- Toothed ring inside a bicycle hub shell. Three sprung pawls drive it clockwise, seen from its outer end, and click over it the other way.
- Positions from its seating face, outward.
- Shell: aluminium, M38 x 1 internal thread, with an R1 fillet at the shoulder where the ring seats. A seal starts at 9.5 mm.
- The pawl carrier turns inside, 30.4 mm across.
- Pawls: 120° apart, from 0.65 to 7.65 mm, each with 6 mm of contact width. They can fold inside a 31 mm circle. Before assembly they spring out to 17 mm radius, and they enter from the outer end.
- 200 N m, shared by three pawls: 4,200 N each at 16 mm radius.
- Drive must take up within 18°, of which pawl play uses 2°.
- Greased chamber.
- 100,000 a year.

With 0.9 mm of tooth engaged over 6 mm, 4,200 N presses at about 770 MPa, so the ring is case-hardened 16MnCr5. It is turned and threaded from tube, and the teeth are broached, which means one section from end to end.

There are 27 teeth. The number divides by three, so the pawls engage together, and 13.3° plus 2° of play stays inside 18°. The teeth run from 31 to 33 mm across, 1 mm deep, with 2.5 mm of ring outside the roots before the thread is cut.

The thread is right-hand, so drive screws the ring against its shoulder. The width is 9 mm, which leaves 0.5 mm to the seal.

A 1 mm chamfer on the seating end clears the shell's fillet. At the outer end a 45° lead-in opens to 17 mm radius and folds the pawls as they slide in.

CAD program (FreeCAD, mm):

```python
"""Ratchet ring."""

from math import cos, radians, sin

import FreeCAD as App
import Part
from FreeCAD import Vector

RING_D = 38
RING_W = 9
RING_CHAMFER = 0.6
RING_LEAD_IN = 1.5
TEETH, CREST_D, ROOT_D = 27, 31, 33
FLANK_ARC, CREST_ARC, ROOT_ARC = 1.3, 1.5, 2.5  # degrees
RELIEF_R = 1


def polar(radius, angle):
    return Vector(radius * cos(radians(angle)), radius * sin(radians(angle)), 0)


def tooth_points():
    """Counter-clockwise from the root of a driving flank: root land, ramp, crest land, next flank."""
    pitch = 360 / TEETH
    tooth = ((ROOT_D, 0), (ROOT_D, ROOT_ARC), (CREST_D, pitch - FLANK_ARC - CREST_ARC), (CREST_D, pitch - FLANK_ARC))
    return [polar(d / 2, i * pitch + angle) for i in range(TEETH) for d, angle in tooth]


ring = Part.makeCylinder(RING_D / 2, RING_W)
bottom = [e for e in ring.Edges if e.BoundBox.ZMax < RING_W / 2]
ring = ring.makeChamfer(RELIEF_R, bottom)
top = [e for e in ring.Edges if e.BoundBox.ZMin > RING_W / 2]
ring = ring.makeChamfer(RING_CHAMFER, top)

points = tooth_points()
bore = Part.Face(Part.makePolygon(points + points[:1])).extrude(Vector(0, 0, RING_W))

lead_in = Part.makeCone(
    CREST_D / 2 - RING_LEAD_IN,
    CREST_D / 2 + RING_LEAD_IN,
    2 * RING_LEAD_IN,
    Vector(0, 0, RING_W - 2 * RING_LEAD_IN),
)

result = ring.cut(bore).cut(lead_in)
Part.show(result)
```
